Please design the top half of the housing for a 1U sliding fibre panel. Positions: x from the centre, y back from the faceplate's front, z up from the housing's underside; the top is at z 43.6.

- The base's sides stand at x ±210, from y 10.5 to 210 and z 36 high. Narrower parts of them, from z 4.5 to 36, reach forward to y 1.5.
- M4 studs point outward from the base at y 25 and 75, z 21.8. We come down over them.
- Rack ears lie flat at x ±211. Side pushes from the open drawer arrive at the mouth below z 12.5 and must reach them.
- The faceplate's flange ends at y 10.
- The drawer is up to z 41.4 high, but only 34.8 between x 181 and 205.6 at its rear wall. Hooks there, x 194.5 to 203.5 and up to z 38, must be stopped by a face at y 11.5, with 25 N each.
- The rack's earth needs an M4 point at the rear centre.

Yearly need: 4,000.

A channel of 1.0 mm DC01 fills the space between the base's sides and the ears exactly. It needs only cuts and folds, so it is laser-cut, bent on a brake and powder coated with the base.

Two tabs, 19 mm wide, fold down at the mouth to z 35.6. They catch 2.4 mm of each hook and pass 0.8 mm above the rear wall's lowered corners. At 25 N x 8 mm / 3.2 mm³ they see 63 MPa. Reliefs 2 mm wide beside them let them fold cleanly.

Slots 4.5 mm wide, open at the bottom, drop over the ear studs. An 8 x 8 mm toe at each front corner fills the 1 mm gap between the base's forward part and the ear, so a side push goes straight through.

At the rear an 8 mm flange, 160 mm wide, stiffens the top. Its middle runs down to a tab with a hole for the earth stud.

CAD program (CadQuery, mm):

```python
"""Cover."""

import cadquery as cq

HEIGHT = 43.6
MID = HEIGHT / 2
T = 1.0  # sheet
M4_CLEAR = 4.5
STUD_D = 4.0
COVER_X, MOUTH, COVER_END, DEPTH = 211, 10.5, 240, 244
STOP_X, STOP_W, STOP_H, RELIEF_W, RELIEF_L = 192.5, 19, 8, 2, 2.5
LIP_W = 160  # rear flange
TOE_L, TOE_H = 8, 8
REAR_LIP_H, EARTH_TAB_W, EARTH_TAB_H, EARTH_Z = 8, 18, 24, 27  # a tab of it carries the M4 earth stud
BASE_X = COVER_X - T
KEEPER_Z = 4.5  # underside of the base's forward parts
EAR_STUD_YS = (25, 75)


def folded(start, end, height, width):
    """Tab that runs on from the top at y = start and folds down with its outside at y = end."""
    s = 1 if end > start else -1
    return (
        cq.Workplane("YZ")
        .moveTo(start, HEIGHT)
        .lineTo(end - s * 2 * T, HEIGHT)
        .tangentArcPoint((end, HEIGHT - 2 * T), relative=False)
        .lineTo(end, HEIGHT - height)
        .lineTo(end - s * T, HEIGHT - height)
        .lineTo(end - s * T, HEIGHT - 2 * T)
        .tangentArcPoint((end - s * 2 * T, HEIGHT - T), relative=False)
        .lineTo(start, HEIGHT - T)
        .close()
        .extrude(width / 2, both=True)
    )


cover = (
    cq.Workplane("XZ", origin=(0, MOUTH, 0))
    .center(0, MID)
    .rect(2 * COVER_X, HEIGHT)
    .extrude(MOUTH - COVER_END)
    .edges("|Y and >Z")
    .fillet(2 * T)
    .faces("<Z or |Y")
    .shell(-T)
)

# Two tabs, folded down between reliefs, stop the drawer
reliefs = (
    cq.Workplane("XY", origin=(0, MOUTH, HEIGHT))
    .pushPoints([(-STOP_X, 0), (STOP_X, 0)])
    .box(STOP_W + 2 * RELIEF_W, 2 * RELIEF_L, 2 * T)
)
cover = cover.cut(reliefs)
stop = folded(MOUTH + RELIEF_L, MOUTH, STOP_H, STOP_W)
for x in (-STOP_X, STOP_X):
    cover = cover.union(stop.translate((x, 0, 0)))

# The rear flange stiffens the top and carries the earth stud
for width, height in ((LIP_W, REAR_LIP_H), (EARTH_TAB_W, EARTH_TAB_H)):
    cover = cover.union(folded(COVER_END, DEPTH, height, width))
stud_hole = (
    cq.Workplane("ZX", origin=(0, DEPTH, 0))
    .center(EARTH_Z, 0)
    .circle(STUD_D / 2)
    .extrude(-2 * T)
)
cover = cover.cut(stud_hole)

# A toe fills the gap between each forward part of the base and its ear, and passes the open drawer's side load to the ear
for x in (BASE_X, -COVER_X):
    toe = cq.Workplane("XY", origin=(x, MOUTH - TOE_L, KEEPER_Z)).box(T, TOE_L, TOE_H, centered=False)
    cover = cover.union(toe)

# Slots drop over the ears' studs
slots = (
    cq.Workplane("YZ")
    .pushPoints([(y, MID + M4_CLEAR / 2 - HEIGHT / 2) for y in EAR_STUD_YS])
    .rect(M4_CLEAR, HEIGHT)
    .extrude(COVER_X, both=True)
)
cover = cover.cut(slots)

result = cover
```
